As an overhead bridge travels, it has to draw the moving end of a cable drag chain along; this part links the two. It screws to the bridge's upright end face, which has two M5 threads 36 mm apart on a level line. From the midpoint between them, the chain's end bracket meets the part from below, 105 mm higher. Its two M5 studs, 12 mm long, stand 114 and 174 mm out from the face and 7 mm to the left, seen as one faces the end face. Allow for an estimated pull of 100 N along the travel, which runs parallel to the end face. A fixed tray wall stands 204 mm out from the face, and there are 50 mm free above the chain's seat; only from 196 mm out do the tray's hangers and their screws come down to 20 mm above it. One goes into each of 400 systems a year.

The two seats are square to each other, so a single L of 5 mm S235 joins them, cut by laser and folded once. The upright leg is 135 mm long, and the level one reaches 186 mm out, 18 mm short of the tray wall. The studs pass through the level leg and still have room for their nuts on top.

The pull is sideways and acts 144 mm out on average, so it twists the upright leg with 100 N x 144 mm = 14 N m. With a width of 60 mm and 5 mm of sheet, that makes about 29 MPa, and the end gives way by roughly a millimetre, which a chain doesn't mind. The pull also turns the arm about its screws; spaced 36 mm apart, they take about 0.3 kN each across their axes. The twist also pries the leg off the face: over the 48 mm from one screw to the leg's far edge, 14 N m put about 0.3 kN of tension on that screw. An M5 bears several kN.

The model, in CadQuery:

```python
"""Towing arm. Draws the long drag chain's moving end along with the bridge

The origin lies on the bridge's end face, level with the arm's top and 110 above the midpoint between the two screws; y points out from the face, and z up.
"""

import cadquery as cq

CLEAR = {3: 3.4, 4: 4.5, 5: 5.5, 6: 6.6, 8: 9, 10: 11, 12: 13.5, 16: 17.5}  # ISO 273, medium
TRAY_X = -160
TRAY_Y = 860
LONG_CHAIN = (125, 1736, 760)
LONG_CHAIN_AT = (-635, -60)
BEAM_L = 3360
BRIDGE_Y = -1030
TOW_SCREWS = [(-18, -110), (18, -110)]  # x, z
TOW_X = -62

CHAIN_END_STUDS = (30, -30)
TOW_AT = (TOW_X, 6)  # the arm's origin, on the bridge's end face

origin = (TOW_AT[0], BRIDGE_Y + BEAM_L / 2 + TOW_AT[1])
seat_x = TRAY_X + LONG_CHAIN_AT[0] + LONG_CHAIN[2] - 20 - origin[0]
seat_y = TRAY_Y + LONG_CHAIN_AT[1] - origin[1]
fixings = [(seat_x, seat_y + y) for y in CHAIN_END_STUDS]
end = fixings[0][1] + 12

arm = (
    cq.Workplane("YZ")
    .polyline([(0, 0), (end, 0), (end, -5), (5, -5), (5, -135), (0, -135)])
    .close()
    .extrude(30, both=True)
    .edges(cq.selectors.NearestToPointSelector((0, 0, 0)))
    .fillet(10)
    .edges(cq.selectors.NearestToPointSelector((0, 5, -5)))
    .fillet(5)
)
arm = arm.copyWorkplane(cq.Workplane("XZ")).pushPoints(TOW_SCREWS).hole(CLEAR[5], 5)
arm = arm.copyWorkplane(cq.Workplane("XY")).pushPoints(fixings).hole(CLEAR[5], 5)

result = arm
```
